The last shaft of a toy car's gearbox carries the road wheel; 100,000 are needed each year. All heights are in mm along it from the housing's joint, positive toward the wheel. The housing guides it in a 5.5 bore from 8.3 to 10.3 and in a tapered bore, 4.37 at its mouth at -1.1 and narrowing 0.6 degrees a side. Between -1 and 5 another gear spins freely on it. A 15-tooth pinion, module 0.5, 20 degrees, shifted +0.2, drives it at half speed from 11.25 away, between 4.7 and 7.7. Wheels push on a 5.4 section with flats 3.7 apart, and are held by a 2 mm tapping screw that enters the end by 6.4. The tyre runs at 19.2, where someone may press with 50 N, and a held wheel means 78 N mm.

Gear, journal and wheel seat are one acetal moulding, so the torque crosses no joint. Half speed from 15 teeth needs 30, with a 2.3 mm face from 5.1 to 7.4 mm. A held wheel puts 78 / 8 = 9.8 N on a tooth tip, about 50 MPa at the root, against a yield near 65.

Inboard, the journal narrows from 4.4 to 4.2 mm with the bore's taper, so it leaves the mould freely and keeps an even play. A collar 7.2 mm across takes end thrust 0.15 mm from the housing wall.

The flats start at 12 mm. There 50 N bends the shaft with 50 x 7.2 = 360 N mm, about 35 MPa across its thin way. The journal bears more: beside the gear, the inner bearing's 41 N acts 7.9 mm away and gives about 40 MPa.

The screw's pilot is 1.65 mm and 9 mm deep. From the other end a 1.9 mm core runs through the gear, which evens the walls; 2 mm of solid material stays between the two holes.

The model, in FreeCAD:

```python
"""Output shaft."""

import math
import FreeCAD as App
import Part
from FreeCAD import Vector

FIT_DRAFT = 0.6  # in holes and on shafts
FIT_SLOPE = math.tan(math.radians(FIT_DRAFT))
MODULE, PRESSURE, BACKLASH = 0.5, math.radians(20), 0.1
SLOW_PINION, SLOW_WHEEL, SLOW_SHIFT = 15, 30, 0.2
ADDENDUM = {SLOW_PINION: 1.1, SLOW_WHEEL: 1.2}
TIP_ROOM = 0.25
OUTPUT_Z = (5.1, 7.4, 8.15)  # back, face, thrust collar
SHAFT_D, SHAFT_FLATS, SHAFT_FLAT_FROM, SHAFT_END = 5.4, 3.7, 12, 19.2
JOURNAL_D, JOURNAL_END, JOURNAL_CORE = 4.4, -4.5, 1.9
TAPPING_PILOT = 1.6


def polar(r, angle, z):
    return Vector(r * math.cos(angle), r * math.sin(angle), z)


def tapered(d, z, h):
    """A pin or cored hole that is d across at the height z and narrows toward z + h."""
    return Part.makeCone(d / 2, d / 2 - abs(h) * FIT_SLOPE, abs(h), Vector(0, 0, z), Vector(0, 0, h))


def shaft_flats(play, start):
    """The two-flat end of a TT gear motor's shaft, from the height start to its tip."""
    shrink = 2 * (start - SHAFT_FLAT_FROM) * FIT_SLOPE - play
    height = SHAFT_END - start
    # the cone's seam goes to +y, where the flat removes it
    pin = tapered(SHAFT_D - shrink, start, height).rotated(Vector(0, 0, 0), Vector(0, 0, 1), 90)
    x = -(SHAFT_D + 1) / 2
    low = (SHAFT_FLATS - shrink) / 2
    high = low - height * FIT_SLOPE
    outline = Part.makePolygon([
        Vector(x, -low, start),
        Vector(x, low, start),
        Vector(x, high, SHAFT_END),
        Vector(x, -high, SHAFT_END),
        Vector(x, -low, start),
    ])
    return pin.common(Part.Face(outline).extrude(Vector(SHAFT_D + 1, 0, 0)))


def involute(angle):
    return math.tan(angle) - angle


def half_tooth(teeth, shift, r):
    """Half the angle that a tooth takes at the radius r, less its share of the backlash."""
    pitch = MODULE * teeth / 2
    base = pitch * math.cos(PRESSURE)
    thick = MODULE * (math.pi / 2 + 2 * shift * math.tan(PRESSURE)) - BACKLASH / 2
    return thick / (2 * pitch) + involute(PRESSURE) - involute(math.acos(min(base / r, 1)))


def tip_radius(teeth, shift):
    return MODULE * (teeth / 2 + shift + ADDENDUM[teeth])


def gear_outline(teeth, shift, mate, z):
    """Involute teeth at the height z, one of them on +x, deep enough for a mate with that many teeth."""
    pitch = MODULE * teeth / 2
    root, tip = pitch + MODULE * (shift - ADDENDUM[mate] - TIP_ROOM), tip_radius(teeth, shift)
    start = max(pitch * math.cos(PRESSURE), root)
    flank = [(r, half_tooth(teeth, shift, r)) for r in (start, (start + tip) / 2, tip)]
    step = 2 * math.pi / teeth
    edges = []
    for k in range(teeth):
        up = [polar(r, k * step - a, z) for r, a in flank]
        down = [polar(r, k * step + a, z) for r, a in reversed(flank)]
        root_arc = [polar(root, angle, z) for angle in (k * step + flank[0][1], (k + 0.5) * step, (k + 1) * step - flank[0][1])]
        if start > root:
            edges.append(Part.LineSegment(polar(root, k * step - flank[0][1], z), up[0]).toShape())
        edges.append(Part.Arc(*up).toShape())
        edges.append(Part.Arc(up[-1], polar(tip, k * step, z), down[0]).toShape())
        edges.append(Part.Arc(*down).toShape())
        if start > root:
            edges.append(Part.LineSegment(down[-1], root_arc[0]).toShape())
        edges.append(Part.Arc(*root_arc).toShape())
    return Part.Face(Part.Wire(edges))


under, face, collar = OUTPUT_Z
gear = gear_outline(SLOW_WHEEL, -SLOW_SHIFT, SLOW_PINION, under).extrude(Vector(0, 0, face - under))
shaft = gear.multiFuse([
    tapered(JOURNAL_D, under, JOURNAL_END - under),
    Part.makeCylinder(SHAFT_D / 2 + 0.9, collar - face, Vector(0, 0, face)),
    Part.makeCylinder(SHAFT_D / 2, SHAFT_FLAT_FROM - face, Vector(0, 0, face)),
    shaft_flats(0, SHAFT_FLAT_FROM),
]).removeSplitter()

ends = [e for e in shaft.Edges if min(abs(e.CenterOfMass.z - z) for z in (JOURNAL_END, SHAFT_END)) < 0.001]
shaft = shaft.makeChamfer(0.3, ends)

# pilot of the hub screw
shaft = shaft.cut(tapered(TAPPING_PILOT + 0.05, SHAFT_END, collar + 2 - SHAFT_END))
# cored through the gear
shaft = shaft.cut(tapered(JOURNAL_CORE, JOURNAL_END, collar - JOURNAL_END))

result = shaft
Part.show(result)
```
